Design the bed of a ball screw stage; it also guides the carriage. We need 400 a year. Measure x from the centreline, y from the motor end, z up from the underside.

- Carriage: 59 mm wide, belly at z = 14.5. It rolls on 6.35 mm balls centred at x = ±30.5, z = 23.5. A 1.2 mm wire runs behind each row at x = ±35.2. Lip seals press down at z = 30, x = ±35.5 to 36.
- End housings, faces 540 apart: M4 screws at x = ±38, z = 6 and 20; 4 mm dowels at x = ±36, z = 13, 6 deep.
- Machine bed: M6 bolts at x = ±23, y = 70 to 470 every 100.
- Switch strip, 7.4 high, on either flank: its back at x = ±42, M2.5 screws at z = 18.5, y = 70, 270 and 470.

The carriage bears 40 kg. Housings may pull with 2,082 N, up to z = 40.5. Stay within 95 mm width. Dusty workshop.

The balls need hard, accurate tracks and the rest only stiffness, so I use C45, milled from flat bar, with just the tracks induction-hardened. They are ground after that, like the base, left flank and ends.

The section is a U, 86 wide and 30 high. Its floor rises from 9.5 mm in the middle to 13 at the walls. Bolt seats at z = 4.5 put the 6 mm heads at 10.5, which is 4 mm under the carriage. A relief 1 mm deep along the underside leaves two strips to bear on the bed.

Each track is a gothic arch of 3.3 mm radius that touches the ball at 45°, so it holds the carriage in every direction across the rail. A slot 2 mm wide behind it reaches x = 36.2 and clears the wire by 0.4 mm; the wall outside is still 5.8 mm. The track mouths are chamfered at 45° to let the balls in.

Shallow flutes, 1 mm deep, seat the strip on either flank. The end threads are 11 mm deep, and the dowel holes are 3.98 mm for a press fit.

The model, in build123d:

```python
"""Rail."""

import math
from build123d import *

EDGE = 0.5
LEAD_IN = 0.3
PITCH = {2.5: 0.45, 3: 0.5, 4: 0.7, 5: 0.8, 6: 1}
CLEARANCE = {2.5: 2.9, 3: 3.4, 4: 4.5, 5: 5.5, 6: 6.6}
TAP_ROOM = 2  # pitches of drilled hole under a thread
RAIL_L, RAIL_W, RAIL_H = 540, 86, 30
RAIL_TOP_W, RAIL_SHOULDER_Z = 72, 26
MOUTH_W, CHANNEL_W = 63, 61
FLOOR_W, FLOOR_Z, FLOOR_EDGE_Z = 27, 9.5, 13
FLUTE_DEPTH, FLUTE_ZS = 1, (12.5, 22.5)
BASE_RELIEF_W, BASE_RELIEF = 28, 1
BOLT_SPAN, BOLT_PITCH, BOLT_PAIRS = 46, 100, 5
BOLT_CBORE_D, BOLT_SEAT_Z = 11, 4.5  # for ISO 4762 M6
END_SCREW, END_SCREW_X, END_SCREW_ZS, END_THREAD_L = 4, 38, (6, 20), 11
DOWEL_D = 4
DOWEL_PRESS_D = 3.98
DOWEL_X = 36
DOWEL_Z = 13
DOWEL_IN_RAIL = 6
GUIDE_BALL = 6.35
GUIDE_ARC_R = 3.3
GUIDE_PLAY = 0.002
TRACK_X, TRACK_Z = 30.5, 23.5
TRACK_LIP_W = 6.5
TRACK_LIP_DEPTH = 0.7
RAMP_D = 7.2
WIRE_RELIEF_W, WIRE_RELIEF_X = 2, 36.2
STRIP_Z = 18.5
STRIP_SCREW = 2.5
STRIP_PITCH = 200
STRIP_SCREWS = 3
STRIP_THREAD_L = 5
FLUTE_X = RAIL_W / 2 - FLUTE_DEPTH


def both_sides(*points):
    return [(side * x, *rest) for x, *rest in points for side in (1, -1)]


def polar(radius, angle):
    return radius * math.cos(math.radians(angle)), radius * math.sin(math.radians(angle))


def along_rail(pitch, count):
    return [RAIL_L / 2 + pitch * (k - (count - 1) / 2) for k in range(count)]


BOLT_HOLES = both_sides(*[(BOLT_SPAN / 2, y) for y in along_rail(BOLT_PITCH, BOLT_PAIRS)])
STRIP_YS = along_rail(STRIP_PITCH, STRIP_SCREWS)
END_HOLES = both_sides(*[(END_SCREW_X, z) for z in END_SCREW_ZS])
DOWEL_HOLES = both_sides((DOWEL_X, DOWEL_Z))


def front(y):
    """A face that looks toward the motor; its coordinates are x and z."""
    return Plane.XZ.offset(-y)


def on_front(y, points):
    return [Location((x, y, z), (90, 0, 0)) for x, z in points]


def on_back(y, points):
    return [Location((x, y, z), (-90, 0, 0)) for x, z in points]


def on_top(z, points):
    return [Location((x, y, z)) for x, y in points]


def symmetric(half):
    return [*half, *[(-x, *rest) for x, *rest in reversed(half)]]


def tapped(places, size, length):
    """Blind threads with a chamfered mouth, as tools to cut with."""
    core, deep = (size - PITCH[size]) / 2, length + TAP_ROOM * PITCH[size]
    hole = turned([(0, 0), (size / 2 + LEAD_IN, 0), (size / 2, -LEAD_IN), (size / 2, -length), (core, -length), (core, -deep), (0, -deep)])
    return [place * hole for place in places]


def turned(profile):
    """A solid about z from (radius, z) points."""
    with BuildPart() as solid:
        with BuildSketch(Plane.XZ):
            Polygon(*profile, align=None)
        revolve(axis=Axis.Z)
    return solid.part


def arch_shift(ball, arc_r, play):
    """How far each arc's centre lies from the ball's, both across the groove and out of it."""
    return polar(arc_r - ball / 2 - play, 45)[0]


def gothic_arch(ball, arc_r, play, toward, wrap=90):
    """A ball groove's section round a ball at the origin: two arcs that bear at 45 degrees, with the apex toward +x or -x."""
    shift = arch_shift(ball, arc_r, play)
    apex = (toward * (math.sqrt(arc_r**2 - shift**2) - shift), 0)
    contact, (deep, lip), back = polar(ball / 2 + play, 45), [size - shift for size in polar(arc_r, wrap)], -ball / 8
    mouth = lip + (deep - back) * math.tan(math.radians(90 - wrap))
    with BuildSketch() as arch:
        with BuildLine():
            for side in (1, -1):
                ThreePointArc(apex, (toward * contact[0], side * contact[1]), (toward * deep, side * lip))
            Polyline((toward * deep, lip), (toward * back, mouth), (toward * back, -mouth), (toward * deep, -lip))
        make_face()
    return arch.sketch


def guide_tracks(y, toward):
    """Both guide tracks' sections: the rail's (1) or the carriage's (-1)."""
    return Sketch([(front(y) * Pos(side * TRACK_X, TRACK_Z) * gothic_arch(GUIDE_BALL, GUIDE_ARC_R, GUIDE_PLAY, side * toward)).face() for side in (1, -1)])


def track_ramps(near, far, angle):
    """The mouths of both guide tracks at both ends, as tools to cut with."""
    inner = GUIDE_BALL / 2 - LEAD_IN
    length = (RAMP_D / 2 - inner) / math.tan(math.radians(angle))
    ramp, centres = turned([(0, 0), (RAMP_D / 2, 0), (inner, -length), (0, -length)]), both_sides((TRACK_X, TRACK_Z))
    return [place * ramp for place in on_front(near, centres) + on_back(far, centres)]


side, (low, high) = RAIL_W / 2, FLUTE_ZS
half = [(BASE_RELIEF_W / 2, BASE_RELIEF), (BASE_RELIEF_W / 2, 0), (side - EDGE, 0), (side, EDGE),
        (side, low - FLUTE_DEPTH), (FLUTE_X, low), (FLUTE_X, high), (side, high + FLUTE_DEPTH),
        (side, RAIL_SHOULDER_Z), (RAIL_TOP_W / 2, RAIL_H), (MOUTH_W / 2, RAIL_H), (MOUTH_W / 2, TRACK_Z),
        (CHANNEL_W / 2, TRACK_Z), (CHANNEL_W / 2, FLOOR_EDGE_Z), (FLOOR_W / 2, FLOOR_Z)]
tracks, ramps = guide_tracks(0, 1), track_ramps(0, RAIL_L, 45)
flanks = [Location((s * FLUTE_X, y, STRIP_Z), (0, s * 90, 0)) for s in (1, -1) for y in STRIP_YS]
threads = tapped(on_front(0, END_HOLES) + on_back(RAIL_L, END_HOLES), END_SCREW, END_THREAD_L) + tapped(flanks, STRIP_SCREW, STRIP_THREAD_L)
with BuildPart() as rail:
    with BuildSketch(front(0)):
        Polygon(*symmetric(half), align=None)
        with Locations((0, TRACK_Z)):
            Rectangle(2 * WIRE_RELIEF_X, WIRE_RELIEF_W, mode=Mode.SUBTRACT)
            Rectangle(2 * (TRACK_X + TRACK_LIP_DEPTH), TRACK_LIP_W, mode=Mode.SUBTRACT)
    extrude(amount=RAIL_L, dir=(0, 1, 0))
    extrude(tracks, amount=RAIL_L, dir=(0, 1, 0), mode=Mode.SUBTRACT)
    add(ramps, mode=Mode.SUBTRACT)
    with Locations(*on_top(FLOOR_EDGE_Z, BOLT_HOLES)):
        CounterBoreHole(CLEARANCE[6] / 2, BOLT_CBORE_D / 2, FLOOR_EDGE_Z - BOLT_SEAT_Z)
    with Locations(*on_front(0, DOWEL_HOLES), *on_back(RAIL_L, DOWEL_HOLES)):
        CounterSinkHole(DOWEL_PRESS_D / 2, DOWEL_D / 2 + LEAD_IN, DOWEL_IN_RAIL + 1, 90)
    add(threads, mode=Mode.SUBTRACT)

result = rail.part
```
